A desk stand for a phone turns on a central hub. This part is its foot, and users unscrew it when they put the hub on a tripod.

- Hub: flat underside 42 mm across, 8.5 mm above the desk, with a 1/4-20 UNC socket on the axis, 7 mm deep. The foot is tightened to 0.5 N·m.
- Fingers must reach the hub's rim from below, to hold it while unscrewing.
- Stand and phone weigh 515 g, with their centre of mass 143 mm above the desk and up to 9 mm off the axis. They must not tip on a 10 degree slope, whichever way the phone faces.
- Six bought rubber feet, 8 mm across and 3 mm thick.
- At most 110 mm across; nothing but the thread above the hub's underside.
- Light, for indoor use; 100,000 a year.

The slope asks for support out to 9 + 143 × tan 10° = 34 mm in every direction. Six feet on a 40.2 mm radius reach 38 mm midway between two of them, so the disc is 95 mm across.

It is moulded in ABS, 3.2 mm thick, and falls from a flat top to a thin rim 0.6 mm off the desk. Three windows between radii of 17 and 34.3 mm pass under the hub's edge at 21 mm, so fingers can reach it. The three spokes left between them are 10.5 mm wide, each with a rib below.

A steel stud with a hexagonal head, 10 mm across flats, is moulded in under 2 mm of plastic. Tightening pulls the head up toward the hub, so that plastic is squeezed and not bent. 0.5 N·m gives roughly 400 N, or 6 MPa under the head. A 15.5 mm boss surrounds the head. The feet sit in shallow round seats that place them for gluing.

The part in CadQuery (millimetres):

```python
"""Base."""

from math import cos, radians, sin, tan
import cadquery as cq

DRAFT = 0.6  # degrees, on the walls along a pull
RIB = 1.2
UNC_D = 6.35
UNC_BLANK = 5.5
STUD_AF, STUD_HEAD, STUD_COVER, STUD_NECK = 10.0, 2.5, 2.0, 1.5
STUD_BOSS_D, STUD_BOSS_H = 15.5, 6.2
BASE_R, BASE_H, BASE_FLAT_R, BASE_WALL = 47.5, 8.5, 20.0, 3.2
RIM_LOW, RIM_HIGH, RIM_W = 0.6, 3.5, 2.5
WINDOWS, WINDOW_IN, WINDOW_OUT, WINDOW_CORNER, WINDOW_DRAFT, SPOKE_W = 3, 17.0, 34.3, 3.5, 3, 10.5
PROP_R, PROP_D, PROP_Z, PROP_ANGLE = 13.5, 5.5, 3.6, -85
FEET, FOOT_R, FOOT_D, FOOT_H = 6, 40.2, 8.0, 3.0


def lean(height, angle=DRAFT):
    """How far a drafted wall moves over a height."""
    return abs(height) * tan(radians(angle))


def around(radius, count, first=0):
    return [(radius * cos(radians(first + 360 * k / count)), radius * sin(radians(first + 360 * k / count))) for k in range(count)]


def discs(d, places=((0, 0),)):
    return cq.Sketch().push(places).circle(d / 2)


def spokes(r0, r1, width, count, first=0):
    return cq.Sketch().parray((r0 + r1) / 2, first, 360, count).rect(r1 - r0, width)


def rise(sketch, start, end, draft=DRAFT):
    """Extrudes a sketch from one level to another; it narrows toward the end by the draft."""
    prism = cq.Workplane("XY").placeSketch(sketch).extrude(abs(end - start), taper=draft)
    if end < start:
        prism = prism.mirror("XY")
    return prism.translate((0, 0, start))


def stud_room(face):
    """Room for a stud that is moulded in under a face."""
    seat = face - STUD_COVER
    head = cq.Workplane("XY", origin=(0, 0, seat - STUD_HEAD)).polygon(6, STUD_AF / cos(radians(30))).extrude(STUD_HEAD)
    neck = cq.Workplane("XY", origin=(0, 0, seat)).circle(UNC_BLANK / 2).extrude(STUD_NECK)
    thread = cq.Workplane("XY", origin=(0, 0, seat + STUD_NECK)).circle(UNC_D / 2).extrude(STUD_COVER - STUD_NECK)
    return head.union(neck).union(thread)


def window_outline():
    return (
        cq.Sketch()
        .circle(WINDOW_OUT)
        .circle(WINDOW_IN, mode="s")
        .parray(BASE_R / 2, 0, 360, WINDOWS)
        .rect(BASE_R, SPOKE_W, mode="s")
        .reset()
        .vertices()
        .fillet(WINDOW_CORNER)
        .reset()
    )


def tangent_arc(start, end):
    """An arc that leaves its start level and outward."""
    return cq.Edge.makeTangentArc(cq.Vector(*start), cq.Vector(1, 0), cq.Vector(*end))


def make_base():
    under = BASE_H - BASE_WALL
    edge, inside = (BASE_R - lean(RIM_HIGH - RIM_LOW, 2), RIM_HIGH), (BASE_R - RIM_W - 0.1, RIM_LOW + 0.6)
    section = (
        cq.Sketch()
        .segment((BASE_FLAT_R, under), (0, under))
        .segment((0, under), (0, BASE_H))
        .segment((0, BASE_H), (BASE_FLAT_R, BASE_H))
        .edge(tangent_arc((BASE_FLAT_R, BASE_H), edge))
        .segment(edge, (BASE_R, RIM_LOW))
        .segment((BASE_R, RIM_LOW), (BASE_R - RIM_W, RIM_LOW))
        .segment((BASE_R - RIM_W, RIM_LOW), inside)
        .edge(tangent_arc((BASE_FLAT_R, under), inside))
        .assemble()
        .vertices(cq.selectors.NearestToPointSelector((*edge, 0)))
        .fillet(1.0)
        .reset()
    )
    return (
        cq.Workplane("XZ")
        .placeSketch(section)
        .revolve(360, (0, 0, 0), (0, 1, 0))
        .union(rise(discs(STUD_BOSS_D), under, BASE_H - STUD_BOSS_H))
        .union(rise(spokes(STUD_AF / 2 + 1, FOOT_R, 1.8, WINDOWS), under, FOOT_H + 0.1))  # ribs under the spokes
        .union(rise(discs(PROP_D, around(PROP_R, WINDOWS, PROP_ANGLE)), under, PROP_Z))
        .cut(rise(discs(PROP_D - 2 * RIB, around(PROP_R, WINDOWS, PROP_ANGLE)), PROP_Z, under))
        .union(rise(discs(FOOT_D + 1.6, around(FOOT_R, FEET)), FOOT_H + 1.1, FOOT_H))  # seats of the feet
        .cut(rise(discs(FOOT_D + 0.4, around(FOOT_R, FEET)), 0, FOOT_H))
        .cut(rise(window_outline(), BASE_H, RIM_LOW, WINDOW_DRAFT))
        .cut(stud_room(BASE_H))
    )


result = make_base()
```
